At the nose of a quadcopter two metal side walls, 25 mm apart between their inner faces and 2.5 mm thick, must be tied together so that a knock does not spread or close them. An M2 x 6 screw comes through each wall on a common axis. With the camera level, its underside passes 3.5 mm above that axis, and the camera floats on rubber, so it needs 1 mm of free room there. 2,000 ties are needed a year.

A round spacer threaded at both ends ties the walls with the two given screws, and it can be turned from bar. I use 6061-T6, which is light and takes an M2 thread.

The length is 25 mm, so the ends seat squarely on both walls. Each screw reaches 6 - 2.5 = 3.5 mm into the bar. The thread is 5 mm deep, so the screw clamps before it runs out of thread.

The camera sets the thickness: 3.5 mm less 1 mm of free room allows a radius of 2.5 mm. The ends are 4 mm across, which leaves 1 mm of wall round the thread. The middle 11 mm is 4.5 mm across and keeps 1.25 mm from the camera. Short cones join the two diameters, and the end edges are broken by 0.2 mm.

The model, in build123d:

```python
"""Front bar."""

from math import radians, sin, tan
from build123d import *

M2 = 2
M2_TAP = 1.6
TAP_RUN_OUT, DRILL_POINT = 1.2, M2_TAP / 2 * tan(radians(20))
BREAK = 0.2
CHEEK_IN = 12.5
BAR_D = 4
BAR_MID_D = 4.5
BAR_MID_L = 11
BAR_THREAD_L = 5


def shape(points, radius=0, plane=Plane.XY):
    """A face through these corners, all rounded by radius."""
    turning = sum(a[0] * b[1] - b[0] * a[1] for a, b in zip(points, [*points[1:], points[0]]))
    corners = [Vector(p) for p in (points if turning > 0 else points[::-1])]
    if not radius:
        return plane * Face(Wire.make_polygon(corners))
    rounds = []
    for before, corner, after in zip([corners[-1], *corners], corners, [*corners[1:], corners[0]]):
        u, v = (before - corner).normalized(), (after - corner).normalized()
        half = radians(u.get_angle(v)) / 2
        r = min(radius, 0.48 * tan(half) * min((before - corner).length, (after - corner).length))
        rounds.append((corner + u * (r / tan(half)), corner + (u + v).normalized() * (r / sin(half) - r), corner + v * (r / tan(half))))
    edges = [e for a, b in zip(rounds, [*rounds[1:], rounds[0]]) for e in (Edge.make_three_point_arc(*a), Edge.make_line(a[2], b[0]))]
    return plane * Face(Wire(edges))


def turned(points):
    """A solid of revolution about z through (radius, z) corners."""
    return Solid.revolve(shape(points, plane=Plane.XZ), 360, Axis.Z)


def tapped_hole(thread, run_out=TAP_RUN_OUT, point=DRILL_POINT):
    """A blind M2 hole down from z = 0, with the tap drill's run-out and point."""
    drill = M2_TAP / 2
    return turned([(0, 0), (M2 / 2, 0), (M2 / 2, -thread), (drill, -thread), (drill, -thread - run_out), (0, -thread - run_out - point)])


def bar_half():
    end, mid = BAR_D / 2, BAR_MID_D / 2
    return [(end - BREAK, CHEEK_IN), (end, CHEEK_IN - BREAK), (end, BAR_MID_L / 2 + 1), (mid, BAR_MID_L / 2)]


with BuildPart() as part:
    with BuildSketch(Plane.XZ):
        Polygon((0, -CHEEK_IN), *((r, -z) for r, z in bar_half()), *reversed(bar_half()), (0, CHEEK_IN), align=None)
    revolve(axis=Axis.Z)
    for way in (1, -1):
        add(Plane((0, 0, way * CHEEK_IN), z_dir=(0, 0, way)) * tapped_hole(BAR_THREAD_L), mode=Mode.SUBTRACT)

result = part.part
```
